The drone's arms fold down by 90° at mid-length. Design the hub-side half of the joint. Datum: the joint face, on the tube's axis.

- A carbon tube, 30 mm outside, ends 7 mm behind the face.
- The moving half turns on a 6 mm pin, 8 mm beyond the face and 19 mm below the axis. Its tongue is 10 mm wide over its friction flanges. Springs squeeze your part onto them with 1,750 N.
- Folded, its heel lies flat against your face, from the pin's height down to 31 mm below the axis.
- On top, a 5.9 mm latch of 5 mm radius is centred on the face, 20.5 mm above the axis. An M5 hand screw with a 6 mm cone locks it from one side. The cone's head is 4 mm long, and 2.8 mm of it stands out of your near lug when locked. The screw backs off four turns and must not come out.
- Three leads pass through the middle in a 22 mm bore.

Full thrust gives 38 N m, which closes the faces and pulls 1.13 kN on the pin. Wet, outdoors; 960 a year.

Two thin ears take 1.13 kN from the pin and must also spring, so I use 7075-T6, milled from solid with the sleeve in one piece. Each ear is 3.5 mm thick and 12 mm high. Beside the pin's hole 21 mm² remains, which sees 27 MPa. A pocket 5.2 mm deep runs back between the ears, but it is closed above and below, so it lengthens them little: they bend from near the face, 8 mm behind the pin. Each 0.01 mm that an ear must bend takes up to 180 N of the springs' 1,750 N, so the flanges must be faced to fit the slot with no more than 0.01 mm of play.

The sleeve grips 38 mm of tube with a 0.1 mm glue gap and a 1.4 mm wall. Two rivet holes back up the bond and leave the middle free for leads, whose mouth is rounded by 1.5 mm.

Below, the face runs down to 31 mm as the folded stop. On top, a 6 mm slot takes the latch. The near lug has an M5 thread behind a 4.4 mm deep well, where the cone backs in and is trapped. The far lug has a 6.1 mm hole, by which the screw goes in at assembly.

CAD program (CadQuery, mm):

```python
"""Inner socket. The joint face lies on z = 0 with the sleeve toward -z, and +y is the top of the arm: PIN_X is measured along z, PIN_Z down and LOCK_Z up along y."""

import math
import cadquery as cq

PITCH = {3: 0.5, 4: 0.7, 5: 0.8, 9.73: 0.907, 10: 1.5, 28: 3, 38: 4}
EDGE = 0.5  # lead-in chamfers
INNER_SEAT = 7
RIVET_HOLE = 3.3
RIVET_IN = 10
SOCKET_D, SOCKET_BORE, SOCKET_GRIP, CABLE_BORE, MOUTH_R = 33, 30.2, 38, 22, 1.5
COLLAR_D, COLLAR_BLEND, INNER_COLLAR, OUTER_COLLAR = 34, 3.2, 8, 20
PIN_X, PIN_Z = 8, 19  # the pin lies beyond the joint face, under the tube
TONGUE_W = 8
EAR_R = 6
EAR_T = 3.5
CHIN_Z = PIN_Z + OUTER_COLLAR - PIN_X
SLOT_DEEP, SLOT_CORNER = 5.2, 2.7
BUSH_FLANGE_T = 1
SLOT_W = TONGUE_W + 2 * BUSH_FLANGE_T
FORK_W = SLOT_W + 2 * EAR_T
PIN_D = 6
LOCK_Z = 20.5
LOCK_R = 5
LOCK_FORK_W = 26
LATCH_SLOT = 6
LOCK_D = 5
LOCK_TURNS = 4
LOCK_HOLE = 6.1
CONE_L = 3
CONE_IN = 2.8
CONE_LAND = 1
CONE_BACK = CONE_L - CONE_IN + CONE_LAND
LOCK_WELL = CONE_BACK + LOCK_TURNS * PITCH[LOCK_D]  # the cone draws back into the near lug, and can't come out


def section(points):
    """Half of a round piece's section, as (radius, height), ready to revolve about z."""
    return cq.Workplane("XZ").polyline(points).close()


def rod(d, start, length):
    """A round bar running from start along +x."""
    return cq.Workplane("YZ", origin=start).circle(d / 2).extrude(length)


def socket_skin(seat, collar):
    end = -seat - SOCKET_GRIP
    return [(SOCKET_D / 2 - 0.3, end), (SOCKET_D / 2, end + 0.3), (SOCKET_D / 2, -collar)]


def socket_bore(seat):
    end = -seat - SOCKET_GRIP
    return [(SOCKET_BORE / 2 + EDGE, end), (SOCKET_BORE / 2, end + EDGE), (SOCKET_BORE / 2, -seat), (CABLE_BORE / 2 + 1, -seat), (CABLE_BORE / 2, 1 - seat)]


def collar_block(collar, lower, depth, upper):
    height = LOCK_Z + LOCK_R
    return (
        cq.Workplane("XY")
        .circle(COLLAR_D / 2)
        .extrude(-collar)
        .union(cq.Workplane("XY").center(0, -depth / 2).rect(lower, depth).extrude(-collar))
        .union(cq.Workplane("XY").center(0, height / 2).rect(upper, height).extrude(-collar))
        .edges("|Z")
        .filter(lambda e: abs(math.hypot(e.Center().x, e.Center().y) - COLLAR_D / 2) < 1e-3 and abs(e.Center().y) > 1)
        .fillet(COLLAR_BLEND)
    )


INNER_LUGS = (FORK_W, CHIN_Z, LOCK_FORK_W)


def socket(seat, collar, lugs):
    skin, inside = socket_skin(seat, collar), socket_bore(seat)
    sleeve = section([(0, skin[0][1]), *skin, (0, -collar)]).revolve(360, (0, 0, 0), (0, 1, 0))
    hollow = section([(0, inside[0][1]), *inside, (CABLE_BORE / 2, 0), (0, 0)]).revolve(360, (0, 0, 0), (0, 1, 0))
    return (
        sleeve.union(collar_block(collar, *lugs))
        .cut(hollow)
        .faces(">Z")
        .edges("%CIRCLE")
        .filter(lambda e: abs(e.radius() - CABLE_BORE / 2) < 1e-3)
        .fillet(MOUTH_R)
        .union(rod(2 * LOCK_R, (-lugs[2] / 2, LOCK_Z, 0), lugs[2]))
        .cut(rod(RIVET_HOLE, (-SOCKET_D, 0, -seat - RIVET_IN), 2 * SOCKET_D))
    )


def ear(x):
    return (
        cq.Workplane("YZ", origin=(x, -PIN_Z, 0))
        .moveTo(-EAR_R, 0)
        .lineTo(-EAR_R, PIN_X)
        .threePointArc((0, PIN_X + EAR_R), (EAR_R, PIN_X))
        .lineTo(EAR_R, 0)
        .close()
        .extrude(EAR_T)
    )


# The room for the latch, and the pocket between the two ears, closed above and below.
latch_room = (
    cq.Workplane("XY", origin=(0, LOCK_Z - LOCK_R - SLOT_CORNER, 0))
    .box(LATCH_SLOT, 2 * LOCK_R + 2 * SLOT_CORNER + 2, 2 * SLOT_DEEP, centered=(True, False, True))
    .edges("|Z")
    .fillet(SLOT_CORNER)
)
ear_pocket = (
    cq.Workplane("XY", origin=(0, -PIN_Z, 0))
    .box(SLOT_W, 2 * EAR_R - 1, 2 * SLOT_DEEP)
    .edges("|Z")
    .fillet(SLOT_CORNER)
)

fork = (
    socket(INNER_SEAT, INNER_COLLAR, INNER_LUGS)
    .union(ear(SLOT_W / 2))
    .union(ear(-FORK_W / 2))
    .cut(latch_room)
    .cut(ear_pocket)
    .cut(rod(PIN_D, (-FORK_W / 2, -PIN_Z, PIN_X), FORK_W))
    .cut(rod(LOCK_HOLE, (-LOCK_FORK_W / 2, LOCK_Z, 0), LOCK_FORK_W / 2 + LATCH_SLOT / 2 + LOCK_WELL))
    .cut(rod(LOCK_D, (0, LOCK_Z, 0), LOCK_FORK_W / 2))
)

result = fork
```
